Behind the far end of a linear module's screw lies an open bearing bore, which needs a removable, dust-tight lid. 600 are made a year.

Interfaces, with depths from the block's outer face and everything on the screw's axis:
1. A recess 37 mm across and 4.5 mm deep, with a 0.4 mm bevel at its mouth and a flat floor around a 26 mm bore.
2. The first 2 mm of the recess must stay free and flat-floored, for the spigot of an attachment.
3. The screw's end turns inside the bore, 16 mm deep.
4. No load acts on the lid, and there is no pressure.
5. It has to come out from the front, with an ordinary screw as the only puller, and go back in unharmed.

Only 2.5 mm of the recess is left for the lid, and nothing may stand out of it. An O-ring holds it: a 1 mm cord in a groove with a 35.5 mm floor stands slightly proud of the 37 mm recess and grips as well as seals.

The difficulty is pulling it out. A thread through a 2.5 mm disc would be short and would let dust in. I leave a 10 mm boss on the back, into the empty bore, and tap it M4, 5 mm deep. The hole ends blind, so the lid stays tight. The boss reaches 12 mm deep and stays 4 mm clear of the turning screw.

Disc and boss are turned from one piece of 6061 bar. The disc is 36.9 mm across, with a 0.4 mm bevel at its inner edge to lead it in.

CAD program (CadQuery, mm):

```python
"""End cover."""

import cadquery as cq

LEAD_IN = 0.4
PITCH = {3: 0.5, 4: 0.7, 5: 0.8, 12: 1, 35: 1.5}
RUN_OUT = 3  # pitches of core hole under a blind thread
RECESS_D = 37
COVER_D = RECESS_D - 0.1
COVER_L = 2.5
COVER_RING, COVER_LAND, COVER_GROOVE_W = (35.5, 1), 0.5, 1.3  # an O-ring grips in the recess
PULL_THREAD, PULL_DEPTH, PULL_BOSS_D, PULL_BOSS_L = 4, 5, 10, 10  # a screw draws the end cover


def hole(d, depth):
    return cq.Workplane("XY").circle(d / 2).extrude(depth)


def tapped_hole(thread, depth):
    core = hole(thread - PITCH[thread], depth + RUN_OUT * PITCH[thread])
    return hole(thread, depth).union(core)


def cover_disc():
    """The disc with its O-ring groove. Its outer face, at z = 0, lies 2 mm below the block's outer face; z points into the bore."""
    disc = cq.Workplane("XY").circle(COVER_D / 2).extrude(COVER_L)
    disc = disc.faces(">Z").edges().chamfer(LEAD_IN)
    groove = (
        cq.Workplane("XY")
        .workplane(offset=COVER_LAND)
        .circle(RECESS_D / 2)
        .circle(COVER_RING[0] / 2)
        .extrude(COVER_GROOVE_W)
    )
    return disc.cut(groove)


boss = cq.Workplane("XY").circle(PULL_BOSS_D / 2).extrude(PULL_BOSS_L)
boss = boss.faces(">Z").edges().chamfer(LEAD_IN)

cover = cover_disc().union(boss).cut(tapped_hole(PULL_THREAD, PULL_DEPTH))

result = cover
```
